The gripper's two racks run in this block, driven by a pinion between them. Origin: the motor's front face, on its axis; z forward, x along the jaws.

- Motor: 28 mm across, behind the origin, with a 16 mm boss and M3 threads on a 22 mm circle; two on the x axis will do.
- Pinion: 20 mm over its teeth, which lie at z 10.3 to 18.5. Below them is a 14 mm hub with a set screw at z 7.25, tightened in place from +y.
- Racks: 9 wide, 8.92 high and 80 long, from 8 to 17 mm each side of the axis, sliding at z 10.
- Lid: flat, at z 19, M3 screws on the x axis at ±22 and ±33.
- Side plates: 80 mm apart inside, each with two M4 screws at y ±10, z −8. They end at z 6, so the racks slide out over them.

Each finger pushes with 36 N, 70 mm ahead of its rack. Damp. Fifty a year.

The racks, pinion and motor must keep their distances to a few hundredths, so one block holds all three. It is milled from 6061 bar, and the grooves, pinion room and motor bore share one axis. Anodising gives the grooves a hard surface.

The block is 80 mm long, filling the space between the side plates, so the racks get the longest guide that a block with straight ends can give against the fingers' 2.5 N m of tipping. It is 44 mm wide, which leaves 5 mm of wall outside each 9.08 mm groove. The grooves are 9 mm deep, and the lid closes them with 0.08 mm of play.

A 4 mm floor separates motor and pinion. The motor's boss centres in a 16.1 mm hole, and its two screws are countersunk, so the pinion turns clear above them. Behind the floor a 29 mm bore, 20 mm deep, takes the motor's nose and gives the block height for the M4 side threads. A 3.5 mm hole through the +y wall, just under the groove, reaches the set screw.

The model, in FreeCAD:

```python
"""Gripper head. Every z here is 220 more than in the brief: the motor's front face lies at z 220."""

import FreeCAD as App
import Part
from FreeCAD import Vector

PITCH = {2: 0.4, 2.5: 0.45, 3: 0.5, 4: 0.7, 5: 0.8, 6: 1, 8: 1.25, 10: 1.5}
CLEAR = {2: 2.4, 2.5: 2.9, 3: 3.4, 4: 4.5, 5: 5.5, 6: 6.6, 8: 9, 10: 11}
FLAT_HEAD, FLAT_SUNK = 2.24, 0.25  # ISO 10642: head over thread; how far it lies below the face
CHEEK_SCREWS = 20
HEAD_L, HEAD_W, HEAD_Z, HEAD_TOP, HEAD_SCREW_Z = 80, 44, 200, 239, 212
GRIP_MOTOR_Z = 220
GRIP_MOTOR_D = 28
GRIP_MOTOR_CIRCLE = 22
GRIP_BOSS = 16
GRIP_WALL = 4
MODULE, PINION_TEETH, PINION_HUB, PINION_ROOM = 1, 18, 14, 32
RACK_W = 9
RACK_H = 9
RACK_PLAY = 0.08
PINION_R = MODULE * PINION_TEETH / 2
LID_SCREWS = (22, 33)


def disc(d, z0, z1):
    return Part.makeCylinder(d / 2, z1 - z0, Vector(0, 0, z0))


def hole(at, way, d, depth):
    """A hole from at into the part; way points out of it."""
    return Part.makeCylinder(d / 2, depth, at, -way)


def tapped(at, way, m, depth):
    """A blind thread, with its core hole two pitches deeper."""
    return [hole(at, way, m, depth), hole(at, way, m - PITCH[m], depth + 2 * PITCH[m])]


def countersunk(at, m, depth):
    mouth = FLAT_HEAD * m / 2 + FLAT_SUNK
    r = CLEAR[m] / 2
    cone = Part.makeCone(r, mouth + 0.5, mouth + 0.5 - r, at + Vector(0, 0, r - mouth))
    return [hole(at, Vector(0, 0, 1), CLEAR[m], depth), cone]


CHEEK_X = HEAD_L / 2
RACK_Z, PINION_Z = HEAD_TOP - RACK_H, GRIP_MOTOR_Z + GRIP_WALL + 0.5
SET_SCREW_Z = (PINION_Z + RACK_Z) / 2
LID_HOLES = [(side * x, 0) for side in (1, -1) for x in LID_SCREWS]

head = Part.makeBox(HEAD_L, HEAD_W, HEAD_TOP - HEAD_Z, Vector(-HEAD_L / 2, -HEAD_W / 2, HEAD_Z))

cuts = [
    disc(GRIP_MOTOR_D + 1, HEAD_Z, GRIP_MOTOR_Z),
    disc(GRIP_BOSS + 0.1, HEAD_Z, HEAD_TOP),
    disc(PINION_ROOM, GRIP_MOTOR_Z + GRIP_WALL, HEAD_TOP),
]
for side in (1, -1):
    y = side * (PINION_R - MODULE + RACK_W / 2)
    width = RACK_W + RACK_PLAY
    cuts.append(Part.makeBox(HEAD_L, width, RACK_H, Vector(-HEAD_L / 2, y - width / 2, RACK_Z)))
for side in (1, -1):
    cuts += countersunk(Vector(side * GRIP_MOTOR_CIRCLE / 2, 0, GRIP_MOTOR_Z + GRIP_WALL), 3, GRIP_WALL)
for x, y in LID_HOLES:
    cuts += tapped(Vector(x, y, HEAD_TOP), Vector(0, 0, 1), 3, 8)
for side in (1, -1):
    for k in (1, -1):
        cuts += tapped(Vector(side * CHEEK_X, k * CHEEK_SCREWS / 2, HEAD_SCREW_Z), Vector(side, 0, 0), 4, 10)
# for the pinion's set screw
cuts.append(hole(Vector(0, HEAD_W / 2, SET_SCREW_Z), Vector(0, 1, 0), 3.5, HEAD_W / 2 - PINION_HUB / 2))

for tool in cuts:
    head = head.cut(tool)

result = head.removeSplitter()
Part.show(result)
```
